Three dark rooms of a spectrophotometer are open at the top until their mirrors have been aimed. Then they must be closed against room light and against each other. Sizes are in mm from the front left corner of the walls' outline, at their top.

- Outline: (0, 0), (100, 0), (100, 110), (140, 110), (140, 305), (0, 305), with 4 mm corners. The walls' outer faces lie 0.4 inside it.
- Partitions, 2.2 thick, follow y = 169.5 up to x = 100, x = 98.5 in front of it, x = 50.5 behind it, and y = 250.5 from there to the right.
- Bosses for 2.9 screws, 8.5 across: (49, 5), (5, 116), (95, 101), (5, 300), (135, 300), (135, 181).
- Beams cross the walls 16 below the top, at (21, 169.5), (77, 169.5), (138.5, 132.3) and (138.5, 231). The slots there are open at the top, 11.2 wide and 21 deep. Each beam needs a window 10 high.
- There is 7 of room above.
- 3,000 a year, used at 5 to 35 °C.

Light creeps through any flat joint, so this cover overlaps the walls instead of just lying on them. A skirt reaches 4 mm down outside them. In the lamp and splitter rooms a rib, 1.5 mm thick and 2.5 mm deep, follows the walls inside. Light over a partition has to turn round a rib. The ribs are cut back round the screw bosses.

The four beam slots are open at the top, which would join the rooms and let in light from outside. A blade hangs 11 mm into each and fills it down to 5 mm above the beam. That leaves the 10 mm window. The blades taper by 2° like the slots, with about 0.4 mm to spare on each side, so the cover drops on without jamming.

No optical part is fixed to it, so it need not hold exact sizes. Black ABS, injection moulded, is enough, with a top 2.5 mm thick. Its six screw holes are 4 mm for 2.9 mm screws, which takes up small errors between the two mouldings. Top and screw heads stay within the 7 mm of room.

The part in FreeCAD (millimetres):

```python
"""Optics cover. Height 0 is the top of the walls; the front left corner of their outline stands at x = 41, y = 24."""

import math

import FreeCAD as App
import Part
from FreeCAD import Vector

UP = Vector(0, 0, 1)


def polar(r, angle):
    return r * math.cos(math.radians(angle)), r * math.sin(math.radians(angle))


CY = 146
BEAM_Z = 106
ROOF_Z = 122
ROOMS = [[(44, 27), (138, 27), (138, 192), (44, 192)],  # monochromator
         [(93, 195), (141, 195), (141, 137), (178, 137), (178, 273), (93, 273)],  # filters and splitter
         [(44, 195), (90, 195), (90, 276), (178, 276), (178, 326), (44, 326)]]  # lamp
CHAMBER = [(41, 24), (141, 24), (141, 134), (181, 134), (181, 329), (41, 329)]
ROOF_SCREWS = [(90, 29), (46, 140), (136, 125), (46, 324), (176, 324), (176, 205)]
CELLS = 8
CELL_R = 53
CELL = polar(CELL_R, -90 / CELLS)  # its y sets how far the sample beam passes from the middle of the instrument's ring of cells
REFERENCE = (286, 255)
SAMPLE_Y = CY - CELL[1]
FOCAL = 150
ARM = 28
GX = 90
COLLIMATOR, CAMERA = (GX - ARM, 42), (GX + ARM, 42)
ENTRANCE, EXIT = [(x, y + FOCAL) for x, y in (COLLIMATOR, CAMERA)]
GATES, GATE = [(ENTRANCE[0], 193.5, 0), (EXIT[0], 193.5, 0), (179.5, SAMPLE_Y, 90), (179.5, REFERENCE[1], 90)], 10


def bore(d, z0, z1, points):
    return [Part.makeCylinder(d / 2, abs(z1 - z0), Vector(x, y, min(z0, z1))) for x, y in points]


def outline(points, z=0):
    corners = [Vector(x, y, z) for x, y in points]
    return Part.makePolygon(corners + corners[:1])


def rect(x0, x1, y0, y1, z=0):
    return outline([(x0, y0), (x1, y0), (x1, y1), (x0, y1)], z)


def chamber(grow, root, tip, r=4, draft=1):
    """The rounded plan of the chamber, grown at the height root and narrowing to the height tip."""
    h = tip - root
    slope = h * math.tan(math.radians(draft))
    lower, upper, outer, inner = [], [], [], []
    for i, (x, y) in enumerate(CHAMBER):
        corner = Vector(x, y, 0)
        back = (Vector(*CHAMBER[i - 1], 0) - corner).normalize()
        ahead = (Vector(*CHAMBER[(i + 1) % len(CHAMBER)], 0) - corner).normalize()
        convex = ahead.cross(back).z > 0
        side = 1 if convex else -1
        centre = corner + (back + ahead) * r
        r0 = r + side * grow
        r1 = r0 - side * slope
        # the walls stop at the corner's arc, and a quarter cone makes the round
        for points, radius in ((lower, r0), (upper, r1)):
            for p in (centre - ahead * radius, centre, centre - back * radius):
                points.append((p.x, p.y))
        base = centre + UP * root
        quarter = Part.makeCone(r0, r1, h, base, UP, 90)
        start = ahead if convex else back
        quarter.rotate(base, UP, math.degrees(math.atan2(-start.y, -start.x)))
        (outer if convex else inner).append(quarter)
    body = Part.makeLoft([outline(lower, root), outline(upper, tip)], True, True)
    return body.fuse(outer).cut(inner).removeSplitter()


cover = chamber(2.2, -4, 2.5).cut(chamber(0.1, -4, 0))

# light-trap ribs along the partitions
ribs = []
for room in ROOMS[1:]:
    plan = Part.Face(outline(room))
    outside, inside = [plan.makeOffset2D(-inset, 2).extrude(Vector(0, 0, -2.5)) for inset in (0.4, 1.9)]
    ribs.append(outside.cut(inside).cut(bore(10, 0, -2.5, ROOF_SCREWS)))

gates = []
depth = ROOF_Z - BEAM_Z - GATE / 2
slope = depth * math.tan(math.radians(2))
length, width = GATE / 2 + 0.2, 0.9
for x, y, turn in GATES:
    root = rect(-length, length, -width, width)
    tip = rect(-length + slope, length - slope, -width + slope, width - slope, -depth)
    gate = Part.makeLoft([root, tip], True, True)
    gate.Placement = App.Placement(Vector(x, y, 0), App.Rotation(UP, turn))
    gates.append(gate)

cover = cover.fuse(ribs + gates).removeSplitter()
cover = cover.cut(bore(4, 0, 2.5, ROOF_SCREWS))

result = cover.removeSplitter()
Part.show(result)
```
